Protective earth reaches a motor's circuit board through the power lead and has to go on to the metal end bracket; this link makes that connection in 10,000 motors a year. Take the contact face on the bracket as z = 0 and the axis of its M3 screw as the origin: the board's near face is at z = 5.6, give or take about 0.1 mm, the board is 1.6 mm thick, and it has two plated 2 mm holes 3.6 mm apart, 11 mm to one side of the screw. The screw comes from the far side of the bracket, where nobody can hold a loose nut, so a clinch nut with a 4.2 mm collar sits on the link; the place is hot, up to about 100 °C, and vibrates.

A link that is soldered at one end and screwed at the other must conduct, take solder and give a little. Brass C260 strip, 1 mm thick and tin plated, does all three, and one blank with one bend makes it.

The eye lies on the bracket, and a flat arm runs from it to the bend, 11 mm from the screw. When the screw draws it down, the arm flexes to take up the 0.1 mm of scatter, so less of it reaches the solder joints. The bend has a 1 mm inside radius, equal to the thickness.

Two legs, 1.5 mm wide, enter the board. Their diagonal is 1.8 mm, so they pass the 2 mm holes, and two of them stop the link from turning while the screw is tightened. They end flush with the board's far side. Round the nut the strip widens from 6.2 to a 9.6 mm eye, which leaves 2.65 mm of metal round the 4.3 mm hole. A 4.2 mm hole would be no wider than the nut's collar; this one is punched at 4.25 to 4.33 mm, so that the collar drops in. The eye's edge is 4.8 mm from the hole's centre, which is what makers of M3 clinch nuts ask for. An 8.6 mm eye would fall 0.5 mm short of that, and its rim could bulge under the press, so that the nut grips less. The wider eye still clears the bracket's bearing hub by about 0.5 mm.

The part in build123d (millimetres):

```python
"""Earth terminal. Its face at z = 0 lies on the bracket's boss; the legs point up to the board."""

from math import dist
from build123d import *

flange_t = 9.5
housing_length = 73
housing_x = flange_t
bracket_x = housing_x + housing_length
rear_spigot_h = 2.5
sheets, sheet_t = 96, 0.35
stack = sheets * sheet_t
stack_x = 31.5
former_h = 7.7
board_t = 1.6
board_x = stack_x + stack + former_h
terminal_w = 6.2
terminal_t = 1
terminal_bend = 1
terminal_eye = 9.6  # its edge is 4.8 from the clinch nut's centre
terminal_arm = 11
terminal_h = bracket_x - rear_spigot_h - board_x - board_t
leg_w = 1.5
leg_pitch = 3.6
clinch_hole = 4.3  # punched at 4.25 to 4.33, for the nut's 4.2 collar


def section(points, plane=Plane.XZ):
    """A closed profile from (u, v) points; a third number rounds that corner."""
    with BuildSketch() as profile:
        Polygon(*[p[:2] for p in points], align=None)
        for r in sorted({p[2] for p in points if len(p) == 3}):
            fillet([v for v in profile.vertices() if any(p[2:] == (r,) and dist(p[:2], (v.X, v.Y)) < 0.001 for p in points)], r)
    return plane * profile.sketch


def terminal_legs(foot):
    """(along, across, corner radius) round the two legs, from one edge of the strip at its foot to the other; they end flush with the board."""
    inner, outer = (leg_pitch - leg_w) / 2, (leg_pitch + leg_w) / 2
    side = [(foot, -terminal_w / 2), (foot, -outer), (foot + board_t, -outer, 0.5), (foot + board_t, -inner, 0.5), (foot, -inner)]
    return side + [(p[0], -p[1], *p[2:]) for p in side[::-1]]


inner, outer = terminal_arm - terminal_t / 2, terminal_arm + terminal_t / 2
with BuildPart() as terminal:
    bend = [(0, 0), (outer, 0, terminal_bend + terminal_t), (outer, terminal_h - 1), (inner, terminal_h - 1), (inner, terminal_t, terminal_bend), (0, terminal_t)]
    extrude(section(bend), amount=terminal_w / 2, both=True)
    foot = [(terminal_h - 1, -terminal_w / 2), *terminal_legs(terminal_h), (terminal_h - 1, terminal_w / 2)]
    extrude(section(foot, Plane((inner, 0, 0), x_dir=(0, 0, 1), z_dir=(1, 0, 0))), amount=terminal_t, dir=(1, 0, 0))
    Cylinder(terminal_eye / 2, terminal_t, align=(Align.CENTER, Align.CENTER, Align.MIN))
    Hole(clinch_hole / 2)

result = terminal.part
```
